Please design the cap that closes the rear of an underwater robot's electronics housing and takes all its cables. Depth is 25 m of fresh water, and five are needed a year.

The housing is an acrylic tube of 114 mm outside diameter. From its end inward it is bored to 106.6 mm for 9 mm, with a lead-in over the first 1.6 mm that opens to 107.8 mm at the end, then tapers to a true seat of 105 mm that reaches 27 mm deep. Two 3.4 mm screw holes go through the wall 6 mm from the end, at 60 and 120 degrees.

Sixteen fittings with M10 x 1.5 threads pass through the cap. Each has its own face seal and a hexagon of 16 mm across flats. Inside, an equipment tray bolts to the cap 26 mm from the tube's end, with two M3 screws 91.6 mm apart, at 0 and 180 degrees. The cap must come off by hand tools without harming the acrylic.

Sixteen hexagons, 18.5 mm over their corners, decide the face. Eleven on a 36 mm radius stand 20.3 mm apart and five on 16.5 mm stand 19.4 mm apart, so all fit, and the threads come out inside the spigot's bore.

I turn it from 6061-T6 bar and anodise it: it holds threads well and takes smooth O-ring grooves. Water presses it onto the tube with 0.25 MPa x π x 52.5² = 2.2 kN, so the two radial M3 screws only keep it from dropping out. A 10 mm floor sees about 12 MPa between the ports.

The spigot is 26 mm long and 104.8 mm across. Two grooves, 2.4 mm deep, take 98 x 3 mm O-rings, stretched by 2% and squeezed by about 16%. They lie beyond the screw holes. The spigot's 9.5 mm wall leaves metal between the grooves and the tray's two threads.

Two notches, 3 mm deep in the rim, let a screwdriver start the cap. On the tube's bare end, a lip only 3.1 mm wide, the blade could chip the acrylic, so a stainless strip, 1 mm thick and 30 mm long, goes in first, lies on the lip under the blade and spreads its push. That leaves 2 mm for the blade; notches 2 mm deep would leave 1 mm, too little for a 6.5 mm screwdriver, whose blade is 1.2 mm thick.

CAD program (FreeCAD, mm):

```python
"""Rear cap."""

import math
import FreeCAD as App
import Part
from FreeCAD import Vector

MAIN_TUBE = (114, 6, 300)  # outside, wall, length
CAP_T = 10
SPIGOT_L = 26
SPIGOT_WALL = 9.5
CAP_SCREW_Z = 6
PRY_DEPTH, PRY_SLOTS = 3, (90, 270)  # a screwdriver twisted in these starts the cap; a steel strip, 1 thick, lies under the blade to guard the acrylic
MOUTH = 0.8
MOUTH_L = 9
GROOVES_Z = (12, 18.5)
GROOVE_W = 4
GROOVE_DEPTH = 2.4
PENETRATORS = [(r * math.cos(a), r * math.sin(a)) for r, first, count in ((36, math.pi / 2, 11), (16.5, 0, 5)) for a in (first + k * math.tau / count for k in range(count))]
TRAY_SCREW_R = 45.8
SEAT_CUT = 1.5  # how much of a plastic tube's wall is bored away for a true seat
UP, DOWN, SIDES = Vector(0, 0, 1), Vector(0, 0, -1), (-1, 1)


def polar(r, angle):
    return r * math.cos(math.radians(angle)), r * math.sin(math.radians(angle))


def turned(*corners):
    """The solid that an outline of (radius, z) corners sweeps about Z."""
    points = [Vector(r, 0, z) for r, z in corners]
    outline = Part.makePolygon(points + points[:1])
    return Part.Face(outline).revolve(Vector(0, 0, 0), UP, 360)


def hole(at, along, d, depth, tap, tap_depth):
    """What the drill and tap of this hole take away."""
    r = d / 2
    cut = turned((0, -1), (tap / 2, -1), (tap / 2, tap_depth), (r, tap_depth), (r, depth), (0, depth + 0.6 * r))
    cut.Placement = App.Placement(at, App.Rotation(UP, along))
    return cut


CAP_SCREWS = (60, 120)

r = MAIN_TUBE[0] / 2
s = r - MAIN_TUBE[1] + SEAT_CUT - 0.1
pry_r = s + MOUTH + 0.3

# From the cap's outer face at z = -CAP_T to the spigot's end; the tube stops on z = 0.
cap_profile = [(r, -CAP_T), (r, 0), (s + MOUTH, 0), (s + MOUTH, MOUTH_L - 0.5), (s, MOUTH_L + 1.5), (s, SPIGOT_L - 1.5), (s - 0.8, SPIGOT_L)]
floor = [(s - SPIGOT_WALL, 0), (0, 0), (0, -CAP_T)]

cap_holes = [hole(Vector(*polar(s + MOUTH, a), CAP_SCREW_Z), Vector(*polar(-1, a), 0), 2.5, 6.5, 3, 5.5) for a in CAP_SCREWS]
port_holes = [hole(Vector(x, y, -CAP_T), UP, 8.5, CAP_T + 5, 10, CAP_T + 3) for x, y in PENETRATORS]  # M10 x 1.5 penetrators
tray_holes = [hole(Vector(k * TRAY_SCREW_R, 0, SPIGOT_L), DOWN, 2.5, 8, 3, 6) for k in SIDES]

part = turned(*cap_profile, (s - SPIGOT_WALL, SPIGOT_L), *floor)
for z in GROOVES_Z:
    part = part.cut(turned((s - GROOVE_DEPTH, z), (s + 1, z), (s + 1, z + GROOVE_W), (s - GROOVE_DEPTH, z + GROOVE_W)))
for a in PRY_SLOTS:
    slot = Part.makeBox(10, MAIN_TUBE[0], PRY_DEPTH, Vector(pry_r, -MAIN_TUBE[0] / 2, -PRY_DEPTH))
    part = part.cut(slot.rotated(Vector(0, 0, 0), UP, a))
part = part.cut(cap_holes + port_holes + tray_holes)

result = part
Part.show(result)
```
